The console closes the rear of a walk-behind floor scrubber, houses its controls and gives the operator two handles, with hands about 1 m above the floor and up to 300 N on either. From the floor under the drive axle (y rearward, z up), it meets frame sides at x ±285 with screw holes at y 240 and 480, z 310, and a frame rear face at y 618 with holes at x ±200, z 425, and 30 mm cable ways at x ±258, z 425; the frame's top is at z 450, and 305 mm wheels turn about z 152.5. It needs flat seats for panels of 440 x 228, 216 x 136 and 58 x 72 mm, for a 60 x 60 mm switch plate and a travel lever's bracket on each side, and for a belly bar at the rear, and must leave a way out to the sides for the vacuum motor's cooling air and for a 60 mm muffler lying across the machine at y 632, z 966; it is splashed with detergent, and 600 are made a year.

Handles, head and side skirts in one hollow piece avoid joints that would loosen or leak, so this is rotationally moulded HDPE with a 5 mm wall.

- Each handle is a loop of 36 mm tube that stands 83 out from the head. With 300 N on one leg, 300 x 83 / 3,334 mm³ = 7.5 MPa, well below yield. The roots flare into the head.
- A pocket fits over the frame, with its roof 20 above the frame's top. The M6 inserts for the frame screws sit in blind moulded bosses, because they carry the steering load.
- Arches of 178 radius clear the tyres by 25.
- A channel from z 850 to 1,058, reaching back to y 672, runs right across the head for air and muffler.
- Two shallow flutes stiffen each skirt.
- The small panel inserts are dry and lightly loaded, so they go into drilled holes.

CAD program (CadQuery, mm):

```python
"""Console."""

from math import cos, degrees, radians, sin
import cadquery as cq

SIDES = (1, -1)
WALL = 5
RIM_R = 11
ROOT_R = 4
ROUTER_R = 12
FLUTE_R, FLUTE_DEPTH, FLUTE_TIP = 20, 6, 70
FRAME_X, FRAME_TOP, FRAME_REAR = 285, 450, 618
CONSOLE_Y, SKIRT_IN, SKIRT_X, SKIRT_TAPER, SKIRT_LEAN = 600, FRAME_X, 366, 0.08, 0.02
HEAD_X, HEAD_TOP, ARCH_R = 122, 1152, 178
CONSOLE_FOOT, POCKET_TOP = 380, 470  # where it sits over the frame
AIRWAY = (672, 850, 1058)  # back, floor and roof of the channel across the head, for the vacuum motor's cooling air and its muffler
DASH_TOP, DASH_LOW, BELLY_LOW, PANEL_LOW = (760, HEAD_TOP), (916, 1062), (916, 900), (698, 477)
SKIRT = [(655, 180, 70), (45, 180), (45, 357), (503, 357, 12), (512, 400, 14), (CONSOLE_Y, 400, 8)]
WING, WING_TILT = (291, 932), 22
INSET = (307, 668, 416, 468)  # x of its floor, and the floor's back, foot and top; it is open to the front, and its sides slope
SKIRT_FLUTES, SKIRT_FLUTE_Z = (140, 628), (317, 250)
GRIP_D, GRIP_X, GRIP_LONG, GRIP_BEND, GRIP_AT, GRIP_TILT = 36, 205, 236, 40, (820, 1008), 28
WHEEL_D = 305
SKIRT_BOLTS, WALL_BOLTS = [(240, 310), (480, 310)], [(200, 425), (-200, 425)]
LOOM_X = (258, -258)
LOOM_Z = 425
LOOM_D = 30
LIFTER_LEAD = (60, 655)
MAINS_AT = (30, 520)
PANEL = (440, 228)
DASH = (216, 136)
PANEL_LAP = 16
DIAL_HOLE, SKIRT_DRAIN, VAC_CLIP_AT = 36, (312, 400), (258, 60)
DIALS = [(-62, -18), (62, -18), (0, 24)]
GAUGE = (0, -28)
SWITCH_AT = (662, 1108)
SWITCH_PLATE = 60
LAMP_PLATE = (58, 72)
LEVER_AXIS = (141, 48)
LEVER_TAB = 88
LEVER_T = 3
LEVER_BUSH = 12
CAM_T = 12
CAM_ARM = 26
CAM_Y = -LEVER_TAB + LEVER_T + LEVER_BUSH + CAM_T / 2
BELLY_Z = 992
BELLY_PINS = 70


def outline(corners, inset=0):
    """A sketch through corners (u, v) or (u, v, radius), drawn in by inset."""
    face = cq.Face.makeFromWires(cq.Wire.makePolygon([cq.Vector(*c[:2]) for c in corners], close=True))
    for u, v, radius in (c for c in corners if len(c) == 3):
        corner = min(face.Vertices(), key=lambda p: (p.Center() - cq.Vector(u, v)).Length)
        face = face.fillet2D(radius, [corner])
    wire = face.outerWire()
    return cq.Sketch().face(wire.offset2D(-inset)[0] if inset else wire)


def round_off(body, radius):
    """Rounds the edges where faces meet at more than 52 degrees."""
    def sharp(edge):
        normals = [face.normalAt(edge.positionAt(0.5)) for face in edge.ancestors(body.val(), "Face")]
        return degrees(normals[0].getAngle(normals[-1])) > 52
    return body.edges().filter(sharp).fillet(radius)


def pocket(corners, x, w):
    """The tool for a moulded pocket from -x to x, grown by w, with round corners."""
    return (
        cq.Workplane("YZ", origin=(-x - w, 0, 0))
        .placeSketch(outline(corners, -w))
        .extrude(2 * (x + w))
        .faces("<X or >X").edges().fillet(ROOT_R + w)
    )


def box(u0, u1, v0, v1, *radius):
    """The corners of a rectangle."""
    return [(u, v, *radius) for u, v in ((u0, v0), (u1, v0), (u1, v1), (u0, v1))]


def flute(length, w, taper=FLUTE_TIP):
    """The tool for a long groove with tapering ends, about x; its axis stands FLUTE_R - FLUTE_DEPTH off the face."""
    end, r = length / 2 - taper, FLUTE_R + w
    tip = (end + 1.4 * taper, r - 2 * FLUTE_DEPTH)
    return (
        cq.Workplane("XY")
        .moveTo(0, 0).lineTo(0, r).lineTo(end, r)
        .tangentArcPoint(tip, relative=False)
        .lineTo(tip[0], 0).close()
        .revolve(360, (0, 0, 0), (1, 0, 0))
        .mirror("YZ", union=True)
    )


GRIP = cq.Plane((0, *GRIP_AT), (1, 0, 0), (0, -cos(radians(GRIP_TILT)), -sin(radians(GRIP_TILT))))


def skirt_x(y, z):
    return SKIRT_X - SKIRT_TAPER * y + SKIRT_LEAN * (z - FRAME_TOP)


def grip_form(w):
    """The left grip, at +x, with the cones at its roots."""
    path = (
        cq.Workplane(GRIP)
        .moveTo(HEAD_X - 12, GRIP_LONG / 2)
        .hLineTo(GRIP_X - GRIP_BEND)
        .tangentArcPoint((GRIP_BEND, -GRIP_BEND))
        .vLineTo(GRIP_BEND - GRIP_LONG / 2)
        .tangentArcPoint((-GRIP_BEND, -GRIP_BEND))
        .hLineTo(HEAD_X - 12)
        .wire().val()
    )
    start = GRIP.toWorldCoords((HEAD_X - 12, GRIP_LONG / 2)).toTuple()
    grip = cq.Workplane(cq.Plane(start, (0, 0, 1), (1, 0, 0))).circle(GRIP_D / 2 - w).sweep(path)
    for s in SIDES:
        root = GRIP.toWorldCoords((HEAD_X - 1 - w, s * GRIP_LONG / 2))
        grip = grip.union(cq.Solid.makeCone(GRIP_D / 2 + 5 - 0.3 * w, GRIP_D / 2 - 3 - 0.3 * w, 8, root, cq.Vector(1, 0, 0)))
    return grip


def console_form(w=0):
    side = outline([(CONSOLE_Y, HEAD_TOP), *SKIRT[::-1], (*PANEL_LOW, 200), (*BELLY_LOW, 60), (*DASH_LOW, 40), (*DASH_TOP, 60)], w)
    arch = cq.Workplane("YZ", origin=(-400, 0, WHEEL_D / 2)).circle(ARCH_R + w).extrude(800)
    console = cq.Workplane("YZ", origin=(-400, 0, 0)).placeSketch(side).extrude(800).cut(arch)

    flank = cq.Plane((skirt_x(0, 0), 0, 0), (SKIRT_TAPER, -1, 0), (1, SKIRT_TAPER, -SKIRT_LEAN))
    beyond = cq.Workplane(flank).workplane(offset=-w).rect(4000, 4000).extrude(500)
    console = console.cut(beyond.mirror("YZ", union=True))

    wing = cq.Plane((0, CONSOLE_Y, WING[1]), (1, 0, 0), (0, -cos(radians(WING_TILT)), sin(radians(WING_TILT))))
    shoulder = outline([(HEAD_X, -112, 12), (WING[0], 0, 12), (WING[0] + 90, -105), (WING[0] + 90, 600), (HEAD_X, 600)], -w)
    above = cq.Workplane(wing).workplane(offset=300).placeSketch(shoulder).extrude(-800)
    console = console.cut(above.mirror("YZ", union=True))

    frame = [(-100, 100, 20), (800, 100, 20), (800, CONSOLE_FOOT, 20), (FRAME_REAR, CONSOLE_FOOT, 16), (FRAME_REAR, POCKET_TOP, 6), (-100, POCKET_TOP, 20)]
    console = console.cut(pocket(frame, SKIRT_IN, w)).cut(pocket(box(500, *AIRWAY, 20), HEAD_X + 20, w))
    console = round_off(console, RIM_R - w)

    x, back, foot, top = INSET
    inner, outer = (
        outline(box(CONSOLE_Y - 10, back + k + 0.41 * w, foot - k - 0.41 * w, top + k + 0.41 * w))
        for k in (w - 8, 20 + w)
    )
    slopes = cq.Workplane("YZ", origin=(x - 8, 0, 0)).placeSketch(inner, outer.moved(cq.Location(cq.Vector(0, 0, 28)))).loft()
    floor = outline([(0, CONSOLE_Y - 0.3), (x, CONSOLE_Y - 0.3, RIM_R), (x, 900), (0, 900)], w)
    slopes = slopes.cut(cq.Workplane("XY").placeSketch(floor).extrude(600))
    console = console.cut(slopes.mirror("YZ", union=True))

    for z in SKIRT_FLUTE_Z:
        y = sum(SKIRT_FLUTES) / 2
        groove = (
            flute(SKIRT_FLUTES[1] - SKIRT_FLUTES[0], w)
            .rotate((0, 0, 0), (0, 0, 1), 90 + degrees(SKIRT_TAPER))
            .translate((skirt_x(y, z) + FLUTE_R - FLUTE_DEPTH, y, z))
        )
        console = console.cut(groove.mirror("YZ", union=True))

    grip = grip_form(w)
    return console.union(grip).union(grip.mirror("YZ"))


def at(point, way):
    """Where a screw sits: its head stands toward way, which lies along an axis."""
    return cq.Plane(point, way[1:] + way[:1], way).location


def between(a, b):
    """A plane on the console's rear outline, halfway from a to b (y, z), facing out; its y points up."""
    return cq.Plane((0, (a[0] + b[0]) / 2, (a[1] + b[1]) / 2), (-1, 0, 0), (0, a[1] - b[1], b[0] - a[0]))


def on(plane, spots):
    return [plane.location * cq.Location(cq.Vector(*spot)) for spot in spots]


def grid(wide, high):
    return [(s * wide / 2, t * high / 2) for s in SIDES for t in SIDES]


REAR_FACE, DASH_FACE = between([(a + 2 * b) / 3 for a, b in zip(PANEL_LOW, BELLY_LOW)], PANEL_LOW), between(DASH_TOP, DASH_LOW)
LAMP_FACE = between((CONSOLE_Y, HEAD_TOP), (DASH_TOP[0] - 35, HEAD_TOP))
SWITCH_FACES = [cq.Plane((s * HEAD_X, *SWITCH_AT), (0, s, 0), (s, 0, 0)) for s in SIDES]
BELLY_FACE = cq.Plane((0, DASH_LOW[0], BELLY_Z), (-1, 0, 0), (0, 1, 0))
PANEL_SCREWS, DASH_SCREWS = grid(*(v - PANEL_LAP for v in PANEL)), grid(*(v - PANEL_LAP for v in DASH))
SWITCH_SCREWS = grid(SWITCH_PLATE - 14, SWITCH_PLATE - 14)
LAMP_SCREWS = grid(*(v - 14 for v in LAMP_PLATE))
BRACKET_SCREWS = [(y, z) for y in (-30, 60) for z in (22, 66)]
CONSOLE_INSERTS = [at((s * SKIRT_IN, y, z), (-s, 0, 0)) for s in SIDES for y, z in SKIRT_BOLTS] + [at((x, FRAME_REAR, z), (0, -1, 0)) for x, z in WALL_BOLTS]
BELLY_INSERTS = on(BELLY_FACE, [(s * BELLY_PINS, 0) for s in SIDES])
PLUNGERS = [GRIP.location * at((s * HEAD_X, CAM_Y, LEVER_AXIS[1] - CAM_ARM), (s, 0, 0)) for s in SIDES]
BRACKET_BOLTS = [GRIP.location * at((s * HEAD_X, y, z), (s, 0, 0)) for s in SIDES for y, z in BRACKET_SCREWS]
SEALED_BOLTS = on(REAR_FACE, PANEL_SCREWS) + on(DASH_FACE, DASH_SCREWS) + on(LAMP_FACE, LAMP_SCREWS)
SWITCH_BOLTS = [p for face in SWITCH_FACES for p in on(face, SWITCH_SCREWS)]
PANEL_INSERTS = SEALED_BOLTS + SWITCH_BOLTS + BRACKET_BOLTS
MAINS = [at((s * MAINS_AT[0], CONSOLE_Y, MAINS_AT[1]), (0, -1, 0)) for s in SIDES]
VAC_CLIP = on(REAR_FACE, [VAC_CLIP_AT])
M6_INSERT, M5_INSERT, THROUGH = (9, 15), (7.5, 12), WALL + 2
HOLES = [
    (DIAL_HOLE, on(DASH_FACE, [*DIALS, GAUGE]) + [face.location for face in [*SWITCH_FACES, LAMP_FACE]]),
    (23, PLUNGERS),
    (12.5, [BELLY_FACE.location]),
    (LOOM_D + 10, [at((x, FRAME_REAR, LOOM_Z), (0, -1, 0)) for x in LOOM_X]),
    (LOOM_D, MAINS),
    (20, [at((*LIFTER_LEAD, CONSOLE_FOOT), (0, 0, -1))]),
    (8, [at((s * SKIRT_DRAIN[0], SKIRT_DRAIN[1], SKIRT[1][1]), (0, 0, -1)) for s in SIDES]),
    (M5_INSERT[0], PANEL_INSERTS + VAC_CLIP),  # its small inserts, which are dry and bear little, sit in drilled holes
]


def placed(piece, places):
    """A piece, set at each of the places."""
    return cq.Workplane(obj=cq.Compound.makeCompound([piece.val().moved(place) for place in places]))


def pin(d, deep, w=0):
    """The round-ended seat of an insert; with w, the boss round it."""
    tip, wide, r = deep + d / 2 + w, d / 2 + w, d / 2 - 2.2
    root = [(wide, 0.2 - w, r), (wide + 1.1 * r, 0.2 - w), (wide + 1.1 * r, 1 - w)] if w else [(wide, 1)]
    section = outline([(0, -tip), (wide, -tip, wide - 0.2), *root, (0, root[-1][1])])
    return cq.Workplane("XZ").placeSketch(section).revolve(360, (0, 0, 0), (0, 1, 0))


def seated(w=0):
    """The console's form with the round-ended seats of its inserts; with w, with the bosses round them."""
    return console_form(w).cut(placed(pin(*M6_INSERT, w), CONSOLE_INSERTS + BELLY_INSERTS))


shell = seated().cut(seated(WALL))

for d, places in HOLES:
    drill = cq.Workplane("XY", origin=(0, 0, -THROUGH)).circle(d / 2).extrude(THROUGH + 1)
    shell = shell.cut(placed(drill, places))

panel_opening = cq.Sketch().rect(*(v - 3 * PANEL_LAP for v in PANEL)).vertices().fillet(ROUTER_R)
shell = shell.cut(cq.Workplane(REAR_FACE).workplane(offset=1).placeSketch(panel_opening).extrude(-THROUGH - 1))

result = shell
```
